Two plug-in cartridges of a surge protector look alike but must never work in each other's bay. One small part, the same for both, is set in one of two places in the cartridge to tell them apart.

Heights are from the cartridge's underside, which rests on the bay floor. Sideways distances are from the cartridge's middle plane.

- The carrier has two parallel slots, 3.3 mm apart, 1.64 mm wide at the open flank and 1.52 mm at the end. They run from 7.3 to 0.6 mm from the middle plane, through blocks 6 mm high. A web stands 0.4 mm past the plane.
- A cover closes the flank 7.9 mm out; its edge is 0.2 mm up.
- Each bay floor has one hole, 2.4 mm wide, from 3.5 mm on the open side to 2.0 mm past the plane.
- The cartridge's live blades reach 10 mm down. Their sockets begin 2 mm down, and a circuit board lies 10.6 mm down.
- A wrong cartridge may be pushed with 100 N.
- Insulating, flame retardant, 60 °C. Yearly need: 200,000.

The key has to stop a wrong cartridge before its blades touch anything live. I make it as long as the blades, 10 mm below the cartridge. In the wrong bay it lands on solid floor while the blade tips are still level with the floor's top, 2 mm short of the sockets. In the right bay it ends 0.6 mm above the circuit board.

It is a flat piece, 1.4 mm thick, which slides into either slot from the open flank. A notch takes the end of the slot: the head above keeps the key from dropping out, and the shoulder below bears on the carrier's underside. The cover then shuts it in, so it needs no glue or snap.

The 100 N push bears on that shoulder: 100 / (2.1 × 1.4) = 34 MPa on average. Warm, damp PA6 yields not far above that, so this is to be tested at 60 °C. The tongue is 4.5 mm wide with 0.5 mm of clearance all round in its hole, and its corners are cut by 1 mm to find the way in.

Injection moulding in flame-retardant PA6 suits 200,000 a year. A flat shape needs no slides.

The part in build123d (millimetres):

```python
"""Coding key."""

from build123d import *

SNUG = 0.1
SLACK = 0.25
BAR_W = 7
BLADE_X = -2
BLADE_L = 10
CART_W = 17.6
HEM_Z = 0.2  # the cover ends short, so that the carrier seats on the bay floor
SIDE_SKIN = 0.9
WEB_X = 0.4
SLOT_X, CHEEK_H = -0.6, 6  # end of the key's slot, and height of the block that it runs through
KEY_T = 1.4
KEY_W = 4.5
KEY_HEAD = 7.7


def outline(*points):
    """A polygon through points, in the open sketch."""
    Polygon(*points, align=None)


def tongue_outline(width, heel, head):
    """Outline (x, z) of a blade or key: its notch takes the end of its slot, and its back lies at the cover from heel to head."""
    right, notch = BLADE_X + BAR_W / 2, CHEEK_H + SNUG
    left, back, front = right - width, SIDE_SKIN + SLACK - CART_W / 2, WEB_X - 0.1
    return [(left + 1, -BLADE_L), (right - 1, -BLADE_L), (right, 1 - BLADE_L), (right, 0), (SLOT_X, 0), (SLOT_X, notch), (front, notch),
            (front, head), (back, head), (back, heel), (left, heel), (left, 1 - BLADE_L)]


with BuildPart() as key:
    with BuildSketch(Plane.XZ):
        outline(*tongue_outline(KEY_W, HEM_Z, KEY_HEAD))
    extrude(amount=KEY_T / 2, both=True)

result = key.part
```
